Between the lifting bracket and the table of a drill press sits an arm that lets the table tilt and turn. Datum: middle of the vertical tilt face, z up, table toward -x.

- Bracket: flat disc 86 across at x = 0, with a pilot 25 across and 4 high. An M16 x 35 bolt with a 30 x 3 washer goes in from the arm's side into the bracket. A 24 mm spanner must reach it.
- Table: spigot 48 across and 50 long, axis at x = -130.5. Its shoulder, 61 across, rests at z = 47.5. The table's underside is at z = 56.5.
- The table turns through 360 degrees and is locked by an M10 hand screw from the -y side.
- Load: 1,200 N down on the spigot's axis, and up to 110 N m of twist when drilling off centre.
- Yearly need: 5,000.

Bending and twist both end at the tilt face, yet a spanner has to get in just behind it. So the beam, 61 wide and 47 high, has a pocket open underneath only as far as x = -72; beyond that it is solid, which resists twist better.

Round the pocket the walls are 10 mm. At its weakest section, next to the disc, bending gives 1,200 N × 114.5 mm / 9,200 mm³ = 15 MPa along the top, and twist 110,000 × 10 / 37,700 = 29 MPa of shear; grey iron bears both. Sand casting with cores gives this shape in one piece.

The tilt disc is 16 thick. With the 3 mm washer, the 35 mm bolt still has 20 mm of thread in the bracket. The pilot's seat is 4.5 deep, so the faces meet before the pilot bottoms.

The socket has 8.5 mm walls and a 3 mm slit at its outer side. The M10 screw crosses the slit through two lugs and closes the bore on the spigot.

The model, in FreeCAD:

```python
"""Table arm. Origin in the middle of the tilt face."""

import math
import FreeCAD as App
import Part
from FreeCAD import Vector

COLUMN_D = 73
THROAT = 168
SPINDLE_X = -(THROAT + COLUMN_D / 2)
DRAFT = 2  # degrees
BLEND = 3  # in the inside corners of castings
EDGE_BREAK = 0.4  # the chamfer on machined edges that a hand meets
CLEAR = {3: 3.4, 4: 4.5, 5: 5.5, 6: 6.6, 8: 9, 10: 11, 16: 17}
TILT_X = -74
TILT_DISC_D = 86
TILT_PILOT = 25
TILT_PILOT_H = 4
LOCK_LUG_HALF = 17.6
LOCK_HALF = 16
SLIT = 3
LOCK_SEAT_D = 17
ARM_REACH = TILT_X - SPINDLE_X
ARM_DISC_T, ARM_HALF, ARM_HIGH, ARM_LOW = 16, 30.5, 38.5, -8.5
ARM_WALL, ARM_SEAT_D, ARM_PILOT_DEEP = 10, 31, TILT_PILOT_H + 0.5
ARM_POCKET, ARM_POCKET_R = 72, 18  # where the tilt bolt's pocket ends, and its corners there
SOCKET_D, SOCKET_LOW, SOCKET_HIGH, SPIGOT_D = 65, -13, 47.5, 48
SOCKET_CONE = 3  # the draft of its lower end, from rim to axis
SOCKET_MOUTH_Z = SOCKET_LOW - SOCKET_CONE * (1 - SPIGOT_D / SOCKET_D)
TABLE_LOCK_X, TABLE_LOCK_Z, TABLE_LUG_R = -39, 13, 16  # from the socket's axis
X, Y, Z = Vector(1, 0, 0), Vector(0, 1, 0), Vector(0, 0, 1)


def tan(angle):
    return math.tan(math.radians(angle))


def outline(corners, at, u, v):
    """A closed wire through corners (u, v) or (u, v, radius), measured from at along the directions u and v."""
    points, ends = [at + u * c[0] + v * c[1] for c in corners], []
    for k, corner in enumerate(corners):
        p = points[k]
        if len(corner) == 2:
            ends.append((p, None, p))
        else:
            a = (points[k - 1] - p).normalize()
            b = (points[(k + 1) % len(points)] - p).normalize()
            r, half = corner[2], a.getAngle(b) / 2
            middle = p + (a + b).normalize() * (r / math.sin(half) - r)
            ends.append((p + a * (r / math.tan(half)), middle, p + b * (r / math.tan(half))))
    # two round corners that touch make one round nose
    for k in range(len(ends) - 2, -1, -1):
        one, two = ends[k], ends[k + 1]
        if one[1] is not None and two[1] is not None and (two[0] - one[2]).Length < 1e-5:
            ends[k:k + 2] = [(one[0], one[2], two[2])]
    edges = []
    for (start, middle, end), following in zip(ends, ends[1:] + ends[:1]):
        if middle is not None:
            edges.append(Part.Arc(start, middle, end).toShape())
        if (following[0] - end).Length > 1e-5:
            edges.append(Part.LineSegment(end, following[0]).toShape())
    return Part.Wire(edges)


def turned(profile, at, out, way):
    """Revolves a profile of (r, z) or (r, z, radius) about an axis; it is drawn on the side out."""
    return Part.Face(outline(profile, at, out, way)).revolve(at, way, 360)


def bore(at, way, d, depth):
    return Part.makeCylinder(d / 2, depth, at, way)


def countersink(at, way, d):
    return Part.makeCone(d / 2 + 1, 0, d / 2 + 1, at - way, way)


def edges_where(shape, test):
    """The edges whose end points all pass a test."""
    return [edge for edge in shape.Edges if all(test(vertex.Point) for vertex in edge.Vertexes)]


def clamp_lug(x, z, r, root):
    """A round-nosed lug that reaches from x = root round the screw at x, z; it is slit after casting."""
    sections = []
    for y in (-LOCK_LUG_HALF, 0, LOCK_LUG_HALF):
        s = r - abs(y) * tan(DRAFT)
        sections.append(outline([(root, z - s), (x - s, z - s, s), (x - s, z + s, s), (root, z + s)], Vector(0, y, 0), X, Z))
    lug = Part.makeLoft(sections, True, True)
    ends = [edge for edge in lug.Edges if abs(abs(edge.CenterOfMass.y) - LOCK_LUG_HALF) < 1e-3]
    return lug.makeFillet(2, [edge for edge in ends if edge.CenterOfMass.x < root - 1])


def break_slit(shape, axis_x, r):
    """Chamfers both edges of a clamp's slit, along the sleeve of radius r and round the lug."""
    flanks = [face for face in shape.Faces
              if isinstance(face.Surface, Part.Plane) and abs(abs(face.CenterOfMass.y) - SLIT / 2) < 1e-3]
    edges = [edge for face in flanks for edge in face.OuterWire.Edges if abs(edge.CenterOfMass.x - axis_x) > r - 0.1]
    return shape.makeChamfer(EDGE_BREAK, edges)


def clamp_holes(x, z, way):
    """Spot face, clearance hole and thread of a lock screw that goes in along way."""
    at = Vector(x, 0, z)
    return [
        bore(at - way * LOCK_HALF, -way, LOCK_SEAT_D, 40),
        bore(at, -way, CLEAR[10], LOCK_HALF),
        bore(at, way, 10, LOCK_LUG_HALF + 1),
    ]


def table_arm_casting():
    """Parted on y = 0."""
    x, r = -ARM_REACH, SOCKET_D / 2

    def on_socket(p):
        return abs(math.hypot(p.x - x, p.y) - r) < 0.01

    socket = turned([(0, SOCKET_LOW - SOCKET_CONE), (r, SOCKET_LOW, 1.2), (r, SOCKET_HIGH - EDGE_BREAK),
                     (r - EDGE_BREAK, SOCKET_HIGH), (0, SOCKET_HIGH)], Vector(x, 0, 0), -X, Z)
    socket = socket.fuse(clamp_lug(x + TABLE_LOCK_X, TABLE_LOCK_Z, TABLE_LUG_R, x - 15))
    low, high = TABLE_LOCK_Z - TABLE_LUG_R - 1, TABLE_LOCK_Z + TABLE_LUG_R + 1
    socket = socket.makeFillet(BLEND, edges_where(socket, lambda p: on_socket(p) and p.x < x and low < p.z < high))

    beam = outline([(-ARM_HALF, ARM_LOW, 8), (0, ARM_LOW - 1, 50), (ARM_HALF, ARM_LOW, 8),
                    (ARM_HALF, ARM_HIGH, ARM_HALF), (-ARM_HALF, ARM_HIGH, ARM_HALF)], Vector(-5, 0, 0), Y, Z)
    casting = Part.Face(beam).extrude(X * (5 - ARM_REACH))
    disc_r = TILT_DISC_D / 2
    disc = turned([(0, 0), (disc_r - EDGE_BREAK, 0), (disc_r, EDGE_BREAK), (disc_r, ARM_DISC_T - 2, 1.2), (0, ARM_DISC_T)],
                  Vector(0, 0, 0), -Z, -X)
    casting = casting.fuse(disc)
    casting = casting.makeFillet(2.5, edges_where(
        casting, lambda p: -ARM_DISC_T < p.x < 2 - ARM_DISC_T and math.hypot(p.y, p.z) < disc_r - 2))
    casting = casting.fuse(socket)
    casting = casting.makeFillet(2, edges_where(
        casting, lambda p: on_socket(p) and p.x > x and ARM_LOW - 2 < p.z < ARM_HIGH + 1))
    # the core shapes it
    return casting.fuse(Part.makeCylinder((ARM_SEAT_D + 3) / 2, 5, Vector(2 - ARM_DISC_T, 0, 0), -X))


def table_arm_core():
    """A pocket underneath, where a spanner reaches the tilt bolt, with the seat of its washer. Beyond it the beam is closed against twisting."""
    inner, low, back = ARM_HALF - ARM_WALL, -TILT_DISC_D / 2 - 5, 2.5 - ARM_DISC_T
    pocket = outline([(-inner, low), (inner, low), (inner, ARM_HIGH - ARM_WALL, inner), (-inner, ARM_HIGH - ARM_WALL, inner)],
                     Vector(back, 0, 0), Y, Z)
    core = Part.Face(pocket).extrude(X * (-ARM_POCKET - back))
    for end, radius in ((-ARM_POCKET, ARM_POCKET_R), (back, BLEND)):
        core = core.makeFillet(radius, [edge for edge in core.Edges
                                        if abs(edge.CenterOfMass.x - end) < 1e-3 and edge.CenterOfMass.z > low + 1])

    # the washer's seat, a cone that flares out into the end of the pocket
    flare, half = 2, math.atan2(4, 2) / 2
    foot = ARM_SEAT_D / 2 + 1 + flare * math.tan(half)
    a, b, c = [Vector(back - flare * (1 - math.cos(k * half)), 0, -(foot - flare * math.sin(k * half))) for k in (0, 1, 2)]
    rest = Part.makePolygon([c, Vector(back - 4, 0, -(ARM_SEAT_D / 2 - 1)), Vector(back - 4, 0, 0), Vector(back, 0, 0), a])
    profile = Part.Wire([Part.Arc(a, b, c).toShape()] + rest.Edges)
    seat = Part.Face(profile).revolve(Vector(back, 0, 0), -X, 360)
    return core.cut(seat)


x = -ARM_REACH
arm = table_arm_casting().cut(table_arm_core())

# the table's socket and its clamp
slit_length = TABLE_LUG_R + 1 - TABLE_LOCK_X
for tool in (
    bore(Vector(x, 0, SOCKET_HIGH), -Z, SPIGOT_D, SOCKET_HIGH - SOCKET_LOW + 4),
    countersink(Vector(x, 0, SOCKET_HIGH), -Z, SPIGOT_D + 2),
    countersink(Vector(x, 0, SOCKET_MOUTH_Z), Z, SPIGOT_D + 2 * EDGE_BREAK),
    Part.makeBox(slit_length, SLIT, SOCKET_HIGH - SOCKET_LOW + 2, Vector(x - slit_length, -SLIT / 2, SOCKET_LOW - 2)),
):
    arm = arm.cut(tool)
arm = break_slit(arm, x, SOCKET_D / 2)
for tool in clamp_holes(x + TABLE_LOCK_X, TABLE_LOCK_Z, Y):
    arm = arm.cut(tool)

# the tilt pilot's seat, the bolt's hole and the seat of its washer
for tool in (
    bore(Vector(0, 0, 0), -X, TILT_PILOT, ARM_PILOT_DEEP),
    bore(Vector(0, 0, 0), -X, CLEAR[16], ARM_DISC_T + 2),
    bore(Vector(-ARM_DISC_T, 0, 0), -X, ARM_SEAT_D + 2, 2),
):
    arm = arm.cut(tool)

result = arm
Part.show(result)
```
